To pitch an underwater vehicle, its battery of four 18650 cells (18.4 x 65 mm) slides 15 mm each way inside a dry tube of 64 mm bore, between two discs 111 mm apart with 3.5 mm buffers at each end; this is the body that holds the cells, closed aft by a lid 4.8 mm thick. Three 2.2 mm thread-forming screws hold the lid, 27.8 mm from the tube's axis and midway between neighbouring cells, and two balancing leads 0.8 mm thick run aft to it from the front cell straps. From the tube's axis, two 4 mm guide rods run 7.5 mm to each side and 5 below, with bushes 5.5 across and 4 long; a 4 mm drive screw runs 7.5 below, with a hexagon nut 6 across flats and 6 long next to the lid, and a fixed cylinder 25 mm across lies 11 above. A position sensor's lever, 4 mm wide, reaches in from starboard to 17.4 mm from the axis, 30° above level, at mid-length; the drive pushes with 30 N at most, and five are made a year.

Buffers and travel leave 111 − 7 − 30 = 74 mm. Less the lid, the body is 69.2 mm long: a 2.5 mm floor, 1.4 mm for a pad and the cell straps, the 65 mm cells and another strap.

The cylinder fills the top of the tube, so the cells lie in an arc below it, 21 mm from the axis. That also puts the weight low, which steadies the vehicle. Their 18.9 mm bores just run into one another, and only 0.85 mm of wall remains outside them. Sintered PA12 can do this in one piece, and it insulates the cells from the tube. It doesn't insulate them from one another, as their bores are open to each other: a strip of fish paper 0.28 mm thick must go between each two cells, in the 0.3 mm between their cans.

The body's outside radius is 31.3 mm, 0.7 clear of the tube. The front bushes sit in the front face; the aft pair belongs in the lid, for the longest guide. The nut drops into a hexagon pocket that the lid closes, so it can neither turn nor leave. Two prongs 4.4 mm apart take the sensor's lever.

The part in FreeCAD (millimetres):

```python
"""Carriage. Z = 0 is its front face, on the tube's axis; Z points aft, X to starboard and Y up."""

import math
import FreeCAD as App
import Part
from FreeCAD import Vector

SLIDE = 0.2  # play on each side of a sintered fit
FORMING = {1.7: (1.3, 1.9, 3.4), 2.2: (1.7, 2.4, 4.6)}
ENGINE_Z = 11
BARREL_R = 12.5
CARRIAGE_L = 74
CARRIAGE_R = 31.3
CARRIAGE_TOP = 6.7
LID_T = 4.8
CELL_D = 18.4
CELL_PCR = 21
CELL_ANGLES = [270 + 52.9 * k for k in (-1.5, -0.5, 0.5, 1.5)]
CELL_Z = 3.9
PAD_GAP = 1.1
STRAP_T = 0.3
STRAP_W = 5
STRAP_L = 25
LID_SCREW_R, LID_SCREW_ANGLES = 27.8, (270 - 52.9, 270, 270 + 52.9)
RODS = [(-7.5, -5), (7.5, -5)]
ROD_D = 4
BUSH_D = 5.5
BUSH_L = 4
TRIM_Z = -7.5
TRIM_SCREW_D = 4
TRIM_NUT_AF = 6
TRIM_NUT_L = 6
BALANCE_R = 15.3


def polar(r, angle):
    return r * math.cos(math.radians(angle)), r * math.sin(math.radians(angle))


def block(x0, x1, y0, y1, z0, z1):
    corner = Vector(min(x0, x1), min(y0, y1), min(z0, z1))
    return Part.makeBox(abs(x1 - x0), abs(y1 - y0), abs(z1 - z0), corner)


def bores(places, d, depth):
    """Flat-ended holes that go down from each place."""
    return [Part.makeCylinder(d / 2, depth, p - Vector(0, 0, depth)) for p in places]


def lid_seats(z):
    return circle_of(LID_SCREW_R, LID_SCREW_ANGLES, z)


def circle_of(r, angles, z=0):
    return [Vector(*polar(r, a), z) for a in angles]


def carriage_outline():
    x_out = math.sqrt(CARRIAGE_R**2 - CARRIAGE_TOP**2)
    barrel_r = BARREL_R + 0.7
    x_in = math.sqrt(barrel_r**2 - (ENGINE_Z - CARRIAGE_TOP) ** 2)
    a = Vector(-x_out, CARRIAGE_TOP, 0)
    b = Vector(x_out, CARRIAGE_TOP, 0)
    c = Vector(x_in, CARRIAGE_TOP, 0)
    d = Vector(-x_in, CARRIAGE_TOP, 0)
    edges = [
        Part.Arc(a, Vector(0, -CARRIAGE_R, 0), b).toShape(),
        Part.LineSegment(b, c).toShape(),
        Part.Arc(c, Vector(0, ENGINE_Z - barrel_r, 0), d).toShape(),
        Part.LineSegment(d, a).toShape(),
    ]
    return Part.Face(Part.Wire(edges))


def straps(z, height):
    """Between each two neighbouring cells."""
    r = CELL_PCR * math.cos(math.radians(CELL_ANGLES[1] - CELL_ANGLES[0]) / 2)
    width = STRAP_W + 0.6
    strap = Part.makeBox(STRAP_L, width, height, Vector(-STRAP_L / 2, -r - width / 2, z))
    return [strap.rotated(Vector(0, 0, 0), Vector(0, 0, 1), a + 90) for a in LID_SCREW_ANGLES]


length = CARRIAGE_L - LID_T
carriage = carriage_outline().extrude(Vector(0, 0, length))

floor = CELL_Z - STRAP_T - PAD_GAP
top = floor + length
pockets = bores(circle_of(CELL_PCR, CELL_ANGLES, top), CELL_D + 0.5, length)
pockets += straps(floor, length)
pockets += bores(circle_of(BALANCE_R, LID_SCREW_ANGLES[::2], top), 2.6, length)
carriage = carriage.cut(pockets[0].multiFuse(pockets[1:]).removeSplitter())

nut_r = (TRIM_NUT_AF / 2 + 0.15) / math.cos(math.radians(30))
corners = [Vector(x, TRIM_Z + y, length - TRIM_NUT_L) for x, y in (polar(nut_r, 60 * k) for k in range(6))]
nut = Part.Face(Part.makePolygon(corners + corners[:1])).extrude(Vector(0, 0, TRIM_NUT_L))

holes = bores([Vector(*at, length) for at in RODS], ROD_D + 0.6, length)
holes += bores([Vector(0, TRIM_Z, length)], TRIM_SCREW_D + 0.8, length)
holes += bores([Vector(*at, BUSH_L) for at in RODS], BUSH_D + 0.3, BUSH_L)
holes += bores(lid_seats(length), FORMING[2.2][0], 9)
for hole in [nut] + holes:
    carriage = carriage.cut(hole)

for way in (-1, 1):  # the fork that takes the potentiometer's lever
    carriage = carriage.fuse(
        block(13.8, 18, CARRIAGE_TOP - 1, 11, CARRIAGE_L / 2 + way * (2 + SLIDE), CARRIAGE_L / 2 + way * 5)
    )

result = carriage.removeSplitter()
Part.show(result)
```
